- 150 a year, one for each palletizing robot.
- It turns with the column and ends the slew in both directions by meeting a fixed, bumper-faced stop.
- Datum: the slew axis and the flat underside of the turntable, which is 23.5 mm thick there.
- Bumpers: 30 mm across, centred at radius 228 mm and 23.5 mm below the datum. Their faces lie 29 mm to each side of the stop's middle plane. Contact must be square, at 166.5° of slew each way from the position opposite the stop.
- Limit switches: faces 47 mm below the datum at radius 197 mm, 8.9° to each side of the stop. They sense steel at 2 mm and must trip at 166°.
- Room: radius 160 to 250 mm.
- Load: in a crash, up to 33 kN on one bumper.

To meet a bumper squarely at 166.5°, each flank must lean by 180 − 166.5 = 13.5° and pass 29 mm from the slew axis. That fixes a wedge, 24 mm wide at radius 175 and 58 mm at 245. Two slanted saw cuts across S355 flat bar make it.

It is 45 mm high, which covers the whole bumper and leaves the switches their 2 mm. At radius 197 its edge reaches them half a degree before contact.

The 33 kN acts 23.5 mm below the turntable. A 16 mm dowel at radius 213 takes the shear: 33,000/201 = 164 MPa. The tipping moment of 776 N m, over the 40 mm from an outer screw to the far edge, pulls that screw with about 19 kN. So there are three M12 threads, two of them at the wide end, 14 mm to each side. A 4 mm hole behind the dowel lets air out and a punch in.

CAD program (build123d, mm):

```python
"""Slew dog."""

import math
from functools import cache
from build123d import *

SLEW_RANGE = 165
SLEW_PAST = 1.5
DOWEL_D = 10
DOWEL_HOLE = 11
DOWEL_VENT = 4


def level(points, z):
    return [(p[0], p[1], z) for p in points]


CATCH_NECK = 28
BUMPER_H = 15
DOG_IN, DOG_OUT, DOG_H, DOG_LEAN = 175, 245, 45, 180 - SLEW_RANGE - SLEW_PAST  # hangs under the turntable; each flank meets a bumper squarely
DOG_SCREWS = [(190, 0, 0), (232, -14, 0), (232, 14, 0)]
DOG_DOWEL_AT = (213, 0, 0)
DOG_DOWEL = 16
DOG_DOWEL_L = 32
UP, DOWN = (0, 0, 1), (0, 0, -1)
CUT = Mode.SUBTRACT


def boss(points, d, length, way=UP, mode=Mode.ADD):
    with Locations(*[Plane(p, z_dir=way) for p in points]):
        Cylinder(d / 2, length, align=(Align.CENTER, Align.CENTER, Align.MIN), mode=mode)


def drill(points, d, depth, way=DOWN):
    boss(points, d, depth, way, CUT)


def outline(points, plane=Plane.XY):
    """A closed sketch through (x, y), or (x, y, radius) for a round corner."""
    area = sum(a[0] * b[1] - a[1] * b[0] for a, b in zip(points, points[1:] + points[:1]))
    with BuildSketch(plane) as sketch:
        Polygon(*[p[:2] for p in (points if area > 0 else points[::-1])], align=None)
        for x, y, radius in (p for p in points if len(p) > 2):
            fillet(sketch.vertices().sort_by_distance((x, y, 0))[0], radius)
    return sketch.sketch


def dowel_holes(points, depth, way, d=DOWEL_D, blind=DOWEL_HOLE):
    """Blind, each with a small hole behind it that lets the air out and a punch in."""
    drill(points, d, blind, way)
    with Locations(*[Plane(p, z_dir=way).offset(blind) for p in points]):  # the drill's point
        Cone(d / 2, 0, 0.3 * d, align=(Align.CENTER, Align.CENTER, Align.MIN), mode=CUT)
    drill(points, DOWEL_VENT, depth, way)


def dog_half(x):
    """Half the dog's width at that distance from the slew axis."""
    lean = math.radians(DOG_LEAN)
    return (x * math.sin(lean) - CATCH_NECK / 2 - BUMPER_H) / math.cos(lean)


@cache
def make_slew_dog():
    """The slew axis is its origin; z = 0 is its free lower face, and z = DOG_H lies against the turntable. In a crash its dowel takes the 33 kN of shear, and each outer screw 19 kN of pull."""
    with BuildPart() as part:
        extrude(outline([(x, s * dog_half(x)) for x, s in ((DOG_IN, -1), (DOG_OUT, -1), (DOG_OUT, 1), (DOG_IN, 1))]), DOG_H)
        drill(level(DOG_SCREWS, DOG_H), 12, 28)
        dowel_holes(level([DOG_DOWEL_AT], DOG_H), DOG_H, DOWN, DOG_DOWEL, DOG_DOWEL_L / 2 + 1)
    return part.part


result = make_slew_dog()
```
